Cameras and network gear in a patrol robot's head need a weatherproof cover that a dealer can draw off to the rear; 200 a year. In mm from the head's centre on its underside, x rearward: the cover starts at x −204 against foam on the front face and ends at x 222, where a flat back is welded in. Inside is a carrier 340 wide with its underside at z 2, M4 threads at (±175, ±160) and top at z 138, its upper corners cut off by 28 at 45° to clear the cover's shoulders. The face has the outline (±179, 0), (±197, 19), (±176, 152), and takes two screws from below at (−212, ±160), each in a seat 2 deep and 26 wide that runs from the face's back at x −206 to x −217.3. Flush cameras with M60 barrels sit in both sides at x 115, z 70. A light bar of 1.2 kg stands on the roof on M5 screws at (−60 and 20, ±100), its cable at (−20, 0); an antenna's cable enters at (165, 0).

To slide off rearward, the cover must have the same section along its whole length, so it is one 2 mm 5052 sheet folded round the face's outline. The roof turns into the sides over 40 mm rolled shoulders, so there is no seam on top where rain would stand. The back is welded in.

At the bottom each side is bent twice and ends in a lip that reaches in to 148 mm from the centre. The lips slide under the carrier, whose edge lies at 170, and four 4.5 mm holes take the screws from below, out of the rain.

The front edge only presses on foam and could gape at its lower corners. So each lip runs on as a tongue, 13 × 18 mm, under the face and is screwed up into it.

The side cameras get 60.5 mm holes, the light bar four of 5.5 mm, and the two roof cables 12 mm each, all small enough to be covered and sealed by what stands on them.

The part in build123d (millimetres):

```python
"""Head hood."""

from build123d import *

SIDES = (-1, 1)
CORNERS = [(sx, sy) for sx in SIDES for sy in SIDES]
CLEAR = {3: 3.4, 4: 4.5, 5: 5.5, 6: 6.6, 8: 9, 10: 11}  # clearance holes, ISO 273 medium
TAPPING_CLEAR = 3.9
EDGE_BREAK = 0.3  # panels too large for the tumbler are brushed to this on both faces while they are flat
FOAM_SET = 2
ROOF_HOLE = 12
HEAD_X, HEAD_H, HOOD_T, HOOD_R, HOOD_LIP_Y = 222, 152, 2, 38, 148
HEAD_SECTION = [(179, 0), (197, 19), (176, HEAD_H)]  # one side, outside
FACE_T = 16
TONGUE = (13, 18)
TONGUE_Y = 160
FACE_SCREW_X = -212
HOOD_SCREWS = [(sx * 175, sy * 160) for sx, sy in CORNERS]
SIDE_CAMERA_X = 115
SIDE_CAMERA_Z = 70
PORT_THREAD = 60
BAR_X = -20
BAR_FOOT_Y = 100
BAR_SCREW_X = 40
ANTENNA_X = 165


def frame(origin, z_dir, x_dir=None):
    return Plane(origin=origin, x_dir=x_dir, z_dir=z_dir).location


def mirrored(half):
    """A whole outline from its half at +x."""
    return half + [(-x, y) for x, y in reversed(half) if x]


def outline(points, radii=0, plane=Plane.XY):
    """A face through the points, with a radius at each corner."""
    radii = radii if isinstance(radii, list) else [radii] * len(points)
    with BuildSketch() as face:
        with BuildLine():
            Polyline(*points, close=True)
        make_face()
        for point, radius in zip(points, radii):
            if radius:
                fillet(face.vertices().sort_by_distance((*point, 0))[0], radius)
    return plane * face.sketch


def beside(points, gap):
    """The line that runs a gap to the left of the points."""
    ways = [(Vector(b) - Vector(a)).normalized() for a, b in zip(points, points[1:])]
    lefts = [Vector(-w.Y, w.X) for w in (ways[0], *ways, ways[-1])]
    return [tuple(Vector(p) + (a + b) * (gap / (1 + a.dot(b))))[:2] for p, a, b in zip(points, lefts, lefts[1:])]


def folded(points, thickness, radius, plane=Plane.XY):
    """The section of a bent sheet that lies to the left of the points; radius is the inner one of each bend."""
    radii = radius if isinstance(radius, list) else [radius] * (len(points) - 2)
    lefts = [(Vector(b) - Vector(a)).cross(Vector(c) - Vector(b)).Z > 0 for a, b, c in zip(points, points[1:], points[2:])]
    near = [0, *(r + thickness * left for r, left in zip(radii, lefts)), 0]
    far = [0, *(r + thickness * (not left) for r, left in zip(radii, lefts)), 0]
    return outline(points + beside(points, thickness)[::-1], near + far[::-1], plane)


def break_edges(panel, thickness, size):
    """Chamfer the outline and the windows of the panel being built. Round holes stay square, for nuts and seals seat in them."""
    def square(edge):
        normals = [face.normal_at(edge @ 0.5) for face in panel.faces() if edge in face.edges()]
        return abs(normals[0].dot(normals[-1])) < 0.5

    if size:
        chamfer(panel.edges().filter_by(lambda edge: edge.length > 1.2 * thickness and not edge.is_closed and square(edge)), size)


def on_hood(sy):
    """The side camera's place on the head's leaning wall."""
    (y0, z0), (y1, z1) = HEAD_SECTION[1:]
    y = y0 + (y1 - y0) * (SIDE_CAMERA_Z - z0) / (z1 - z0)
    return frame((SIDE_CAMERA_X, sy * y, SIDE_CAMERA_Z), (0, sy * (z1 - z0), y0 - y1), (-sy, 0, 0))


FACE_SCREWS = [(FACE_SCREW_X, sy * TONGUE_Y) for sy in SIDES]
HEAD_RADII = [6, 6, HOOD_R + HOOD_T]
CARRIER_X = FACE_T - HEAD_X
edge_break = EDGE_BREAK

line = mirrored([(HOOD_LIP_Y, 0), *HEAD_SECTION])
inner = [r - HOOD_T for r in HEAD_RADII]
with BuildPart() as hood:
    extrude(folded(line, HOOD_T, inner + inner[::-1], Plane.YZ.offset(CARRIER_X + FOAM_SET)), HEAD_X - CARRIER_X - FOAM_SET, dir=(1, 0, 0))
    with Locations(*[on_hood(sy) for sy in SIDES]):
        Hole((PORT_THREAD + 0.5) / 2, 5)
    with BuildSketch(), Locations(*[(CARRIER_X + FOAM_SET, sy * TONGUE_Y) for sy in SIDES]):
        Rectangle(*TONGUE, align=(Align.MAX, Align.CENTER))
    extrude(amount=HOOD_T)
    with Locations(*HOOD_SCREWS):
        Hole(CLEAR[4] / 2, 5)
    with Locations(*FACE_SCREWS):
        Hole(TAPPING_CLEAR / 2, 5)
    with Locations((0, 0, HEAD_H)):
        with Locations((BAR_X, 0), (ANTENNA_X, 0)):
            Hole(ROOF_HOLE / 2, 5)
        with Locations((BAR_X, 0)), GridLocations(2 * BAR_SCREW_X, 2 * BAR_FOOT_Y, 2, 2):
            Hole(CLEAR[5] / 2, 5)
    break_edges(hood.part, HOOD_T, edge_break)

result = hood.part
```
